This cover closes the cell tray under a toy car and is what rubs on the floor if the nose lifts, with at most the car's 1.6 N. Heights count down from the board's underside, with the floor at 15.2, and lengths from the tray's middle, in mm. The tray is 36 wide and 51.4 long outside, 33.6 x 49 inside, and its rim lies at 10.6. Each side wall has an opening, 32.3 long at height 6.9 and 35.3 at the rim.

Three cells up to 10.5 across lie 11.4 apart with their axes at 5.9, and their contacts reach 9.4. So do the cheeks that keep the contacts in their slots, which leave 45.2 between the two ends. Two screw bosses end at 6.9, at x ±20.6 and 2.0 rearward; their M2 threads lie only from 0 to 3.0, and the rest of each hole is 2.2 wide and clears the screw. Toy rules want a tool to open it and screws that stay with it; those supplied are 8 long under the head, with a 3 mm thread below a 1.4 waist. We need 20,000 a year.

The floor leaves little room, so the plate is 1.2 thick and hollowed to 0.6 over each cell, which puts its outside at 11.8 and 3.4 above the floor. PA6 wears well enough for the odd scrape, and the outer edges are rounded to 0.9 so that they slide. The thin crowns are the part to watch.

Skirts fill the openings in the tray's sides with 0.15 of play. Their slanted ends guide the lid home. From each skirt a 1.6 tab reaches out to a boss, 10 wide at its root. The tab's hole is 1.8: the M2 thread is driven through once, and the 1.4 waist then turns freely while the screw can't fall out.

Inside, two ribs 2.5 high stand between the cells and stiffen the plate. A lip at each end centres the lid and stops 0.1 short of the contacts, so they can't leave their slots. Everything draws in one direction, for an open-and-shut injection mould.

The model, in build123d:

```python
"""Cell lid. z = 0 is the board's underside, +z points down to the floor and +y rearward."""

from build123d import *

UP = (Align.CENTER, Align.CENTER, Align.MIN)
SIDES = (1, -1)  # the car's right, left
DRAFT = 1.0
CELL_L = 44.3
CELL_PITCH = 11.4
CELL_ROOM = 10.6
TRAY_W = 36.0
TRAY_R = 1.5
TRAY_WALL = 1.2
TRAY_SKIN = 0.6
TRAY_DRAFT = 0.5
CONTACT_H = 7.0
CONTACT_T = 0.3
CONTACT_BUTTON = 1.4
SPRING_FITTED = 3.0
CONTACT_SLOT = 1.0
CHEEK_T = 0.9
LID_SPLIT, SKIRT_L, SKIRT_SLANT, LID_PLAY, LID_RIB_T, LID_RIB_H, LID_EDGE_R = 6.9, 32.0, 1.5, 0.15, 0.9, 2.5, 0.9
LID_SCREW_X, LID_SCREW_Y, BOSS_R, TAB_T, TAB_ROOT = 20.6, 2.0, 3.0, 1.6, 10.0
LID_HOLE = 1.8
CELL_AXIS = TRAY_SKIN + CELL_ROOM / 2
BOX_H = 2 * CELL_AXIS
TRAY_H, CONTACT_SEAT = BOX_H - TRAY_WALL, CELL_AXIS - CONTACT_H / 2
POCKET_L, POCKET_W = CONTACT_T + SPRING_FITTED + CELL_L + CONTACT_BUTTON, TRAY_W - 2 * TRAY_WALL
TRAY_L, CRADLE_L = POCKET_L + 2 * TRAY_WALL, POCKET_L - 2 * (CONTACT_SLOT + CHEEK_T)
CELLS = [(CELL_PITCH, -1), (0, 1), (-CELL_PITCH, -1)]  # x, and the way that plus points along y
LID_SCREWS = [(s * LID_SCREW_X, LID_SCREW_Y) for s in SIDES]


def box_block(height, length=TRAY_L):
    """The outside that tray and lid share."""
    with BuildPart() as block:
        with BuildSketch():
            RectangleRounded(TRAY_W, length, TRAY_R)
        extrude(amount=height, taper=TRAY_DRAFT)
    return block.part


def cell_rooms():
    with BuildPart() as rooms:
        with BuildSketch(Plane.XZ):
            with Locations(*[(x, CELL_AXIS) for x, _ in CELLS]):
                Circle(CELL_ROOM / 2)
        extrude(amount=CRADLE_L / 2, both=True)
    return rooms.part


def skirt_outline(play=0.0):
    """The lid's skirt, or the gap for it in the tray's side wall, seen along x."""
    half = SKIRT_L / 2 + play
    with BuildSketch() as outline:
        Polygon((-half, LID_SPLIT), (half, LID_SPLIT), (half + SKIRT_SLANT, TRAY_H), (-half - SKIRT_SLANT, TRAY_H), align=None)
    return outline.sketch


body, rooms, skirt = box_block(BOX_H), cell_rooms(), skirt_outline()
inside, lip_h = POCKET_W / 2 + 0.05, TRAY_H - CONTACT_SEAT - CONTACT_H - 0.1
with BuildPart() as lid:
    with BuildSketch(Plane.YZ):
        add(skirt)
        with Locations((0, TRAY_H)):
            Rectangle(TRAY_L, TRAY_WALL, align=(Align.CENTER, Align.MIN))
    extrude(amount=TRAY_W, both=True)
    add(body, mode=Mode.INTERSECT)
    fillet(lid.edges().group_by(Axis.Z)[-1], LID_EDGE_R)  # it is the car's skid
    with BuildSketch(Plane.XY.offset(TRAY_H)):
        Rectangle(2 * inside, TRAY_L)
    extrude(amount=LID_SPLIT - TRAY_H, taper=-TRAY_DRAFT, mode=Mode.SUBTRACT)
    add(rooms, mode=Mode.SUBTRACT)
    with BuildSketch(Plane.XY.offset(TRAY_H)):  # ribs between the cells
        with GridLocations(CELL_PITCH, 0, 2, 1):
            Rectangle(LID_RIB_T, CRADLE_L - 4 * LID_PLAY)
    extrude(amount=-LID_RIB_H, taper=DRAFT)
    with BuildSketch(Plane.XY.offset(TRAY_H)):  # lips centre the lid and keep the contacts down
        with GridLocations(0, POCKET_L - LID_RIB_T - LID_PLAY, 1, 2):
            RectangleRounded(POCKET_W - LID_PLAY, LID_RIB_T, 0.3)
    extrude(amount=-lip_h, taper=5)
    with BuildSketch(Plane.XY.offset(LID_SPLIT)) as tabs:
        root, tip = (TRAY_W - TRAY_WALL) / 2, LID_SCREW_X + BOSS_R
        with Locations((0, LID_SCREW_Y)):
            Polygon((root, -TAB_ROOT / 2), (tip, -BOSS_R), (tip, BOSS_R), (root, TAB_ROOT / 2), align=None)
        fillet(tabs.vertices().group_by(Axis.X)[-1], BOSS_R)
        mirror(about=Plane.YZ)
    extrude(amount=TAB_T, taper=DRAFT)
    with Locations(*[(x, y, LID_SPLIT) for x, y in LID_SCREWS]):  # the screws' threads are run through these holes once, and are then captive
        Cylinder(LID_HOLE / 2, TAB_T, align=UP, mode=Mode.SUBTRACT)

result = lid.part
```
